The disc of a butterfly valve turns on the tip of this stem, which itself stands still in the body and takes 5.5 kN sideways, 43.5 mm from the disc's centre. Going outward from that centre, it meets a disc hole with its floor at 34 mm, a 16 mm bushing from 37.5 to 49.5, a 15 mm hole in the rubber seat from 48.5 to 55.5, a 21.5 mm hole in the seat's hard backing ring from 55.5 to 66.5, and a 20 mm body bore from 67 to 97.7 with a 2.5 mm O-ring at 93.5; beyond, the bore is 21.5 mm wide to its mouth at 114, and a 6 mm pin crosses it 10 mm off the axis at 103. That pin must hold the stem against 13.8 bar. Annual quantity is 3,000, for outdoor use.

The tip is the thin place. Where it meets the cone to the shank, 56.5 mm from the centre, the moment is 5.5 kN × 13 mm = 72 N m, or 180 MPa on 15.95 mm. Soft 316 at 205 MPa would leave almost nothing, so the bar is strain-hardened 316 with a yield of 515 MPa, a factor of 2.9.

Tip, cone, 19.95 mm shank and both grooves are all round, so one chucking on the lathe makes them in line with each other. The O-ring groove is 3.3 mm wide with a 16 mm floor. The pin groove, 6.4 mm wide and 13 mm at its floor, runs right round: the stem can go in at any angle, and no milling is needed.

The tip ends at 35.5 mm, 1.5 mm short of the disc's floor, so it never pushes the disc off centre. Its end is chamfered to enter the rubber and the bushing.

CAD program (CadQuery, mm):

```python
"""Lower stem. Along z, at its distance from the disc's centre."""

import cadquery as cq

BOSS_BORE = 20
LOWER_PIN_Y = -103
PLAY = 0.05
JOURNAL_Y = 59.5
CONE_L = 3
TIP_LEAD = 1.5
PIN_GROOVE_D = 13
PIN_GROOVE_W = 6.4
LOWER_END = 121
TIP_D, TIP_Y = 16, 35.5
GLAND_W = 3.3
GLAND_H = 2
LOWER_SEAL_Y = 93.5
LOWER_GLAND_D = BOSS_BORE - 2 * GLAND_H


def groove(at, width, floor_d, d):
    """The corners (radius, height) of a groove in a shaft."""
    return [(d / 2, at - width / 2), (floor_d / 2, at - width / 2), (floor_d / 2, at + width / 2), (d / 2, at + width / 2)]


tip, d = (TIP_D - PLAY) / 2, BOSS_BORE - PLAY
result = (
    cq.Workplane("XZ")
    .polyline([
        (0, TIP_Y), (tip - TIP_LEAD / 2, TIP_Y), (tip, TIP_Y + TIP_LEAD), (tip, JOURNAL_Y - CONE_L), (d / 2, JOURNAL_Y),
        *groove(LOWER_SEAL_Y, GLAND_W, LOWER_GLAND_D, d), *groove(-LOWER_PIN_Y, PIN_GROOVE_W, PIN_GROOVE_D, d),
        (d / 2, LOWER_END - 0.5), (d / 2 - 0.5, LOWER_END), (0, LOWER_END),
    ])
    .close()
    .revolve(360, (0, 0, 0), (0, 1, 0))
)
```
